- Job: carry shear between the two plates of a drone's frame, across the strip beside its cargo opening, so that the plates bend as one.
- Datum: the middle of the part, halfway between the plates.
- Plates: their inner faces are 46 mm apart. The upper is 1.5 mm thick, the lower 1.2 mm.
- Slots in both plates: 20.2 × 1.2 mm, centred at 0 and ±115 mm along the part.
- Neighbours: other webs meet the line of this one 178 mm either side of the middle; leave a way for wires before them.
- Load: up to 130 N of shear. Three rotors on one side push up with 87 N each, and two of these parts share it.
- Bonded joints are acceptable. Every gram counts.
- Needed: 200 a year.

The part is a flat shear panel with slots to fit, so I laser-cut it from 1 mm 7075 sheet and anodise it. It is 46 mm high, to fill the gap, and 290 mm long, which takes in all three slots and leaves 33 mm to the webs at each end.

Three tabs, 20 mm wide, enter each plate and place the web while the adhesive cures. They stand out 1.2 mm, so they end flush with the lower plate and just inside the upper one. Their corners are chamfered 0.5 mm to find the slots.

Seven 30 mm holes at 40 mm pitch take out 14 g of 38 g. At each hole 16 mm of height remains in all, so 130 N gives 130 / 16 = 8 MPa. The lands between the holes bear more: each passes on the lengthwise shear of one pitch, 130 × 40 / 46 = 113 N, through 10 mm, which gives 113 / 10 = 11 MPa. This force also bends them, most at 7 mm from mid-height, where they are 13.5 mm wide: 6 × 113 × 7 / 13.5² = 26 MPa. All of this is little for this alloy.

CAD program (build123d, mm):

```python
"""Bulkhead, drawn lying flat: x runs along it, y from plate to plate. The origin is in the middle of one face."""

from functools import cache
from build123d import *

LOWER_T = 1.2
SHEAR_T = 1
FRAME_H = 46
BULKHEAD_X = (-258, 210)
BULKHEAD_L = 290
WEB_HOLES = (30, 40)
TAB = 20
LEAD_IN = 0.5
PACK = (206, 61, 91)
PACK_Y = (216, 278)
WELL_Y = (PACK_Y[0] - PACK[1] / 2, PACK_Y[1] + PACK[1] / 2)
WELL_L = WELL_Y[1] - WELL_Y[0]
SIDE_WEB_L = BULKHEAD_X[1] - BULKHEAD_X[0]
TABS = {BULKHEAD_L: (-115, 0, 115), WELL_L: (-35, 35), SIDE_WEB_L: range(-216, 217, 72)}


@cache
def make_web(length):
    hole, pitch = WEB_HOLES
    with BuildPart() as web:  # its edges and tabs are bonded to both plates
        with BuildSketch() as outline:
            Rectangle(length, FRAME_H)
            with Locations(*[(t, 0) for t in TABS[length]]):
                Rectangle(TAB, FRAME_H + 2 * LOWER_T)
            chamfer([v for v in outline.vertices() if abs(v.Y) > FRAME_H / 2 + 0.1], LEAD_IN)
            with GridLocations(pitch, 0, int(length // pitch), 1):
                Circle(hole / 2, mode=Mode.SUBTRACT)
        extrude(amount=SHEAR_T)
    return web.part


result = make_web(BULKHEAD_L)
```
